We need a hub that joins a road wheel and a brake disc and turns on two ball bearings.

Datum is the face the wheel seats on; inboard counts as minus.
- Wheel: 56 mm bore, four M10 press-in studs on a 100 mm circle, with an 11.3 mm knurl for 11 mm holes. The cones of its nuts centre it. Its middle is at -14.5 mm.
- Brake disc: 56 mm bore, outer face at -36 mm, four M6 screws on a 68 mm circle.
- Bearings: two 6204, sealed on both sides, 47 mm outside, 14 mm wide, 20 mm apart. The stack runs from -40 to +8 mm. The outer rings turn with the hub.

Screw heads stand still at -49 mm. The brake caliper leaves 124 mm diameter free inboard of -19 mm. A cap in the wheel's bore starts at +29.5 mm.

Loads: 1,650 N vertically at the wheel's middle, and 400 N sideways at 210 mm radius. Spray. 400 a year.

Every fit lies on one axis, so the hub is turned from C45 bar. Both bearing seats are cut in the first chucking and then ground, which keeps them in line.

The outer rings turn under a standing load and would creep in a loose bore. Their seat is therefore 46.98 mm, a light press fit. The stack rests on a 41 mm lip at +8 mm, and a circlip groove at -40 mm closes it. The bearing centres are 34 mm apart, so the side force's 84 N m loads each with about 2,470 N.

Pilots of 55.94 mm centre the disc and carry the wheel until the cones of its nuts centre it. The flange is 124 mm across and 12 mm thick, room for the studs' knurl. Between flange and disc the body is 82 mm, which passes the caliper and gives the M6 threads 16 mm of depth.

The hub ends at -44 mm, 5 mm clear of the screw heads. It is blackened. That alone would rust in spray, so its open surfaces get a dry wax film after assembly, kept off the brake disc.

CAD program (build123d, mm):

```python
"""Front hub. Z points outboard along its axis, from its inboard end; the brief's datum, the wheel's seat, is at z = 44."""

import math
from build123d import *

X, Y, Z = Vector(1, 0, 0), Vector(0, 1, 0), Vector(0, 0, 1)
STANDING = (Align.CENTER, Align.CENTER, Align.MIN)
CUT = Mode.SUBTRACT
PITCH = {3: 0.5, 4: 0.7, 5: 0.8, 6: 1, 8: 1.25, 10: 1.5, 12: 1.75, 16: 2}  # ISO metric coarse threads
LEAD_IN = 0.5  # chamfer on bores and shaft ends
HUB_L = 54
HUB_PILOT_D = 56
HUB_BODY_D = 82
HUB_FLANGE_D = 124
HUB_DISC_FACE, HUB_FLANGE_FROM, HUB_WHEEL_FACE = 8, 32, 44
STUD_CIRCLE = 100
STUD_KNURL = 11
DISC_CIRCLE = 68
DISC_THREAD = 16
BEARING_D = 47
BEARING_W = 14
BEARING_FROM, BEARING_GAP, HUB_LIP_D = 4, 20, 41
HUB_SEAT_D = BEARING_D - 0.02
CIRCLIP_GROOVE_D = 49.5
CIRCLIP_GROOVE_W = 1.85


def place(at, z=Z, x=None):
    """A place whose own Z axis points along z, and its X axis along x."""
    return Plane(origin=at, z_dir=z, x_dir=x or (Y if abs(z.X) > 0.9 else X)).location


def polar(r, degrees):
    return r * math.cos(math.radians(degrees)), r * math.sin(math.radians(degrees))


def circle_of(d, count=4, first=45):
    return [polar(d / 2, first + k * 360 / count) for k in range(count)]


def round_bar(d, low, high, mode=Mode.ADD):
    with Locations((0, 0, low)):
        Cylinder(d / 2, high - low, align=STANDING, mode=mode)


def drilled(d, points, along, depth):
    """Holes that enter the part at the points."""
    with Locations(*[place(p, along) for p in points]):
        round_bar(d, 0, depth, CUT)


def tapped(d, points, along, depth):
    """Blind threads, drilled two pitches deeper."""
    drilled(d, points, along, depth)
    drilled(round(d - PITCH[d] + 0.01, 1), points, along, depth + 2 * PITCH[d])


def outline(plane, points, radius=0):
    with BuildSketch(plane) as sketch:
        Polygon(*points, align=None)
        if radius:
            fillet(sketch.vertices(), radius)
    return sketch.sketch


def half_section(points):
    """Radius and height of a round piece, to be revolved about Z."""
    return outline(Plane.XZ, points)


BEARING_TO = BEARING_FROM + 2 * BEARING_W + BEARING_GAP


def hub(inside):
    pilot, body, flange = HUB_PILOT_D / 2 - 0.03, HUB_BODY_D / 2, HUB_FLANGE_D / 2
    outside = [(pilot - LEAD_IN, 0), (pilot, LEAD_IN), (pilot, HUB_DISC_FACE), (body - LEAD_IN, HUB_DISC_FACE), (body, HUB_DISC_FACE + LEAD_IN), (body, HUB_FLANGE_FROM),
               (flange - LEAD_IN, HUB_FLANGE_FROM), (flange, HUB_FLANGE_FROM + LEAD_IN), (flange, HUB_WHEEL_FACE - LEAD_IN), (flange - LEAD_IN, HUB_WHEEL_FACE),
               (pilot, HUB_WHEEL_FACE), (pilot, HUB_L - LEAD_IN), (pilot - LEAD_IN, HUB_L)]
    with BuildPart() as turned:
        revolve(half_section(outside + inside), Axis.Z)
        drilled(STUD_KNURL, [(x, y, HUB_FLANGE_FROM) for x, y in circle_of(STUD_CIRCLE)], Z, HUB_WHEEL_FACE - HUB_FLANGE_FROM)
        tapped(6, [(x, y, HUB_DISC_FACE) for x, y in circle_of(DISC_CIRCLE, first=0)], Z, DISC_THREAD)
    return turned.part


seat, groove, groove_from = HUB_SEAT_D / 2, CIRCLIP_GROOVE_D / 2, BEARING_FROM - CIRCLIP_GROOVE_W

result = hub([(HUB_LIP_D / 2, HUB_L), (HUB_LIP_D / 2, BEARING_TO), (seat, BEARING_TO), (seat, BEARING_FROM), (groove, BEARING_FROM), (groove, groove_from),
            (seat, groove_from), (seat, LEAD_IN), (seat + LEAD_IN, 0)])
```
